This arm carries one sprung drive wheel of a restaurant robot that weighs 97 kg loaded; 4,000 are needed a year, half for each side. Measured from the wheel's axis along and square to the arm, a 10 mm pivot pin lies 110 mm ahead and 5 above, in two bushes of 12 mm with 1 mm flanges between cheeks 32 apart; the shock absorber's eye, 13.6 wide and 20 across, lies 40 behind and 5 above, on a pin with a 10 mm shoulder 40 long; and a rubber buffer meets the arm 12 ahead and 16 above. The motor's fixed 17 mm shaft, with flats 13 apart, is pressed up from below with 20 kN by a cap with four 6.6 mm holes on 20 x 29, whose M6 screws take 6 N m; the wheel's middle runs 54 to one side and its inner face 29, and it brings up to 480 N upward and 15 N m of torque.

The wheel stands 54 mm to one side, so the arm is twisted as well as bent: 480 N × 54 mm = 26 N m. A solid bar of 6061-T6, 22 mm high, takes that at about 8 MPa in its 29.3 mm neck, and at about 25 MPa even if all of it crossed the 9.5 mm left above the shaft. The cap loads those 9.5 mm far more. Half of its 20 kN pulls at the screws on each side, 14.5 mm from the middle, and pushes back on half of the shaft's 11 mm flat, 2.7 mm from it: 10 kN × 11.8 mm = 118 N m, or about 196 MPa in a section of 40 x 9.5 mm. 6061-T6 yields at 240 MPa or more, so this holds, but with little to spare: the screws must not be tightened beyond their 6 N m. With two 1 mm flanges the neck leaves 0.7 mm of end play between the cheeks. Behind it the arm widens to 40 mm, the length of the shock pin's shoulder, and a 14 mm slot makes a fork for the eye.

The shaft lies in a 17.1 mm slot, 12.5 deep from the underside. Its lower flat then stands 0.5 mm proud, so the cap presses on the shaft and not on the arm. Four M6 threads run right through beside the slot.

The arm is milled from a block. Outline, fork, seat and threads come from one set-up, and both pin holes are reamed together in another, which keeps them parallel. It is symmetrical about its middle plane, so one part serves left and right.

CAD program (CadQuery, mm):

```python
"""Swing arm. The same for both sides; the origin is on its underside, under the axle's middle."""

import cadquery as cq

SIDES = (1, -1)  # left, right
SHAFT_D = 17
SHAFT_FLATS = 13
ARM_W = 40
ARM_NECK = 29.3
ARM_H = 22
ARM_NOSE, ARM_PIVOT, ARM_SHOULDER, ARM_EYE, ARM_TAIL, ARM_AXLE = -123, -110, -30, 40, 53, 6  # along the arm from the axle; the axle over its underside
PIN_D, BUSH_D, FORK_W, FORK_Y = 10, 12, 14, 29
CLAMP_SCREWS = [(sx * 10, sy * 14.5) for sx in SIDES for sy in SIDES]
CLAMP_D = 6

CHAMFER = 0.5
SEAT_W, SEAT_DEPTH = SHAFT_D + 0.1, ARM_AXLE + SHAFT_FLATS / 2  # for the hub motor's 17 mm shaft, which stands 0.5 proud for the cap


def arm_blank():
    left = [(ARM_NECK / 2, ARM_NOSE), (ARM_NECK / 2, ARM_SHOULDER - 12), (ARM_W / 2, ARM_SHOULDER), (ARM_W / 2, ARM_TAIL)]
    shoulders = cq.selectors.BoxSelector((-ARM_W, ARM_SHOULDER - 13, -1), (ARM_W, ARM_SHOULDER + 1, ARM_H + 1))
    return (
        cq.Workplane("XY")
        .polyline(left + [(-x, y) for x, y in left[::-1]])
        .close()
        .extrude(ARM_H)
        .edges("|Z")
        .edges(shoulders)
        .fillet(8)
        .edges("|Z and (<Y or >Y)")
        .fillet(3)
    )


fork = (
    cq.Workplane("XY")
    .center(0, ARM_TAIL)
    .slot2D(2 * (ARM_TAIL - FORK_Y) + FORK_W, FORK_W, 90)
    .extrude(ARM_H)
)
seat = cq.Workplane("XY").box(2 * ARM_W, SEAT_W, 2 * SEAT_DEPTH)
clamp_holes = cq.Workplane("XY").pushPoints(CLAMP_SCREWS).circle(CLAMP_D / 2).extrude(ARM_H)

part = arm_blank().cut(fork).cut(seat).cut(clamp_holes)

for y, d, width in ((ARM_PIVOT, BUSH_D, ARM_NECK), (ARM_EYE, PIN_D, ARM_W)):  # H7
    for s in SIDES:
        side = cq.Plane(origin=(s * width / 2, y, ARM_H / 2), xDir=(0, 1, 0), normal=(s, 0, 0))
        part = (
            part.copyWorkplane(cq.Workplane(side))
            .pushPoints([(0, 0)])
            .cskHole(d, d + 2 * CHAMFER, 90, depth=width / 2 + 1)
        )

result = part
```
